In a two-link robot arm, a toothed belt must turn the wrist half as far as the elbow bends, the opposite way. The belt is a 5M type, 15 mm wide, and runs to an 80-tooth pulley on the wrist, 250 mm away. Design the pulley at the elbow. It stays fixed on an upright post with a seat of 25 mm. Measured up from the post's shoulder, the belt lies from 2 to 17 mm and a locknut clamps at 19 mm. A guide disc 1.21 mm thick lies against each face of the pulley. A DIN 6885 key, 6 x 6 x 16 mm, sits in the post with its middle at 9.5 mm. If the load is caught sideways at full reach, the belt pulls 700 N. The arm is closed, but works in a clean room. One goes into each of 60 arms a year.

Half the wrist pulley's 80 teeth gives 40, with a tip diameter of 62.5 mm. The 700 N pull acts at a pitch radius of 31.8 mm, so the key must hold 22 N m.

Aluminium 6061-T6 is enough for that. The key presses on 10 mm of straight length and 2.5 mm of height: 22,000 / 12.5 / 25 = 70 MPa. At least 18 teeth are in mesh, so each takes about 39 N.

Toothed 5M bar already has the grooves, so the pulley is sawn from it, faced and bored to 25 mm, and the 6 mm keyway is broached through. Anodising hardens the teeth.

The body is 16.58 mm wide. With both discs it fills the 19 mm between shoulder and locknut, and the belt has 0.8 mm of spare tooth on each side. The discs keep the belt on, so the pulley needs no flanges of its own.

The part in FreeCAD (millimetres):

```python
"""Elbow pulley. z = 0 is its lower face, 1.21 mm above the post's shoulder."""

import math

import FreeCAD as App
import Part
from FreeCAD import Vector

THIN_SHEET = 1.21
POST_KEY = (6, 6, 16)
RIM_SPARE = 2
GROOVE_5M = (3.3, 2.16)
UPPER_TEETH = (40, 80)
UPPER_BELT = 15
POST_SEAT = 25


def tip_radius(teeth):
    """Of a 5M pulley."""
    return (teeth * 5 / math.pi - 1.14) / 2


def key_depth(key):
    """Of the seat in the shaft, to DIN 6885."""
    return {10: 5, 8: 4, 6: 3.5, 5: 3}[key[0]]


def keyway_reach(d, key):
    """From the axis to the floor of the hub's keyway."""
    return d / 2 + key[1] - key_depth(key) + 0.3


def keyed_bore(d, key, height):
    reach = keyway_reach(d, key)
    bore = Part.makeCylinder(d / 2, height)
    keyway = Part.makeBox(reach, key[0], height, Vector(0, -key[0] / 2, 0))
    return bore.fuse(keyway)


def cut_teeth(body, teeth, height):
    """Grooves of a 5M pulley."""
    width, depth = GROOVE_5M
    r = width / 2
    floor = tip_radius(teeth) - depth
    outside = tip_radius(teeth) + depth

    low_in = Vector(floor + r, -r, 0)
    low_out = Vector(outside, -r, 0)
    high_out = Vector(outside, r, 0)
    high_in = Vector(floor + r, r, 0)
    profile = Part.Wire([
        Part.LineSegment(low_in, low_out).toShape(),
        Part.LineSegment(low_out, high_out).toShape(),
        Part.LineSegment(high_out, high_in).toShape(),
        Part.Arc(high_in, Vector(floor, 0, 0), low_in).toShape(),
    ])
    groove = Part.Face(profile).extrude(Vector(0, 0, height))

    grooves = [
        groove.rotated(Vector(0, 0, 0), Vector(0, 0, 1), i * 360 / teeth)
        for i in range(teeth)
    ]
    return body.cut(grooves)


def keyed_pulley(teeth, belt, d, key):
    height = belt + 2 * (RIM_SPARE - THIN_SHEET)
    body = Part.makeCylinder(tip_radius(teeth), height)
    body = body.cut(keyed_bore(d, key, height))
    return cut_teeth(body, teeth, height).removeSplitter()


result = keyed_pulley(UPPER_TEETH[0], UPPER_BELT, POST_SEAT, POST_KEY)
Part.show(result)
```
